- Two of these together close the neck of a listening head round its microphone leads, so that noise in the base does not reach the microphones above.
- Datum: floor of a round recess, 38 mm across and 4 mm deep, in the top of the base.
- A 28 mm hole goes down through the middle of that floor. The head that closes the recess has a 28 mm hole above it, and its flat underside lies 4.3 mm over the floor.
- Two leads of 3 mm diameter run straight up, 4 mm either side of the centre.
- The leads already carry plugs far wider than themselves when they are laid in.
- It must come out again for repair, and it bears no load. 300 a year, indoors.

Because the plugs are already on the leads, nothing can be threaded over them. The seal is therefore split along the line of the leads into two equal halves, laid in from either side.

Each half is a 38 mm half disc, laser-cut from 6 mm closed-cell foam sheet. A flat outline needs no tool.

The head presses it from 6 to 4.3 mm, or 28 %, on the 5 mm wide rim round the 28 mm hole. That closes the gaps and holds the foam without glue, so it lifts out for repair.

Two half-round notches of 2.6 mm diameter close on the 3 mm leads and grip them. The outer corners are rounded by 0.5 mm.

The model, in CadQuery:

```python
"""Neck foam. Half of a grommet: two are laid round the ear leads in the base's collar, and keep the base's noise out"""

import cadquery as cq

FOAM_D, FOAM_T, FOAM_NOTCH, FOAM_LEAD_X = 38, 6, 2.6, 4  # it lies in the collar, where the head squeezes it by 28 %
SIDES = (1, -1)  # right, left

notches = (
    cq.Workplane("XY")
    .pushPoints([(s * FOAM_LEAD_X, 0) for s in SIDES])
    .circle(FOAM_NOTCH / 2)
    .extrude(FOAM_T)
)

foam = (
    cq.Workplane("XY")
    .moveTo(FOAM_D / 2, 0)
    .threePointArc((0, FOAM_D / 2), (-FOAM_D / 2, 0))
    .close()
    .extrude(FOAM_T)
    .edges("|Z")
    .fillet(0.5)
    .cut(notches)
)

result = foam
```
